- Holds a clear camera dome on the front of an underwater housing rated to 305 m.
- Datum: the housing's flat front face and the camera's axis.
- Dome: 70 mm across, with a flange 81 mm across and 4 mm thick lying on the face. Its round part starts 10 mm ahead of the face and should stay free.
- Under the flange lies an O-ring of 2 mm cord in a groove 1.5 mm deep, mean radius 36.9 mm. The flange must be pressed fully onto the face.
- Housing: six M3 threads, 7 mm deep, at 60° steps on a radius of 44.5 mm.
- Room: 100 mm across, 20 mm ahead of the face.
- Load: water pushes the dome onto its seat. The worst pull outward is 0.7 bar from inside, when the relief valve opens: about 300 N.
- Always in sea water. 300 a year.

At depth the water does the holding. The ring has to squeeze the O-ring at the surface and resist 300 N from inside, or 50 N a screw.

It is turned from 6061 tube and black anodised. Aluminium keeps an even pressure on the plastic flange between six screws, and a round section with one step is quick lathe work.

The step lies 4 mm ahead of the housing's face, on top of the flange, and the lip there reaches in to 35.3 mm radius, so it covers about 5 mm of flange all round. The ring's underside stays 0.3 mm off the housing. Without that gap it could land on the metal first and leave the flange loose.

Outside it is 98 mm across, which leaves 2.8 mm of metal beyond each 3.4 mm screw hole. Its front is 8 mm ahead of the face, so the round part of the dome is free. M3 × 14 button screws reach 6 mm into the housing's threads.

CAD program (CadQuery, mm):

```python
"""Dome ring."""

import math
import cadquery as cq


def ring_points(count, r, start=0):
    return [(r * math.cos(a := math.radians(start + 360 * k / count)), r * math.sin(a)) for k in range(count)]


DOME_R = 35
DOME_FLANGE_R = 40.5
FLANGE_T = 4
DOME_SCREW_R = 44.5
DOME_RING_R = 49
DOME_RING_T = 8
RING_GAP = 0.3  # a retaining ring bears on the flange, not on the body

DOME_SCREWS = ring_points(6, DOME_SCREW_R)


def ring_inside(r, flange_r, thick):
    return [(flange_r + 0.2, RING_GAP), (flange_r + 0.2, FLANGE_T), (r + 0.3, FLANGE_T), (r + 0.3, thick)]


r = DOME_R
flange_r = DOME_FLANGE_R
outer = DOME_RING_R
thick = DOME_RING_T
screws = DOME_SCREWS

ring = (
    cq.Workplane("XZ")
    .polyline(ring_inside(r, flange_r, thick) + [(outer - 0.5, thick), (outer, thick - 0.5), (outer, RING_GAP)])
    .close()
    .revolve(360, (0, 0), (0, 1))
)
holes = cq.Workplane("XY").pushPoints(screws).circle(3.4 / 2).extrude(thick)

result = ring.cut(holes)
```
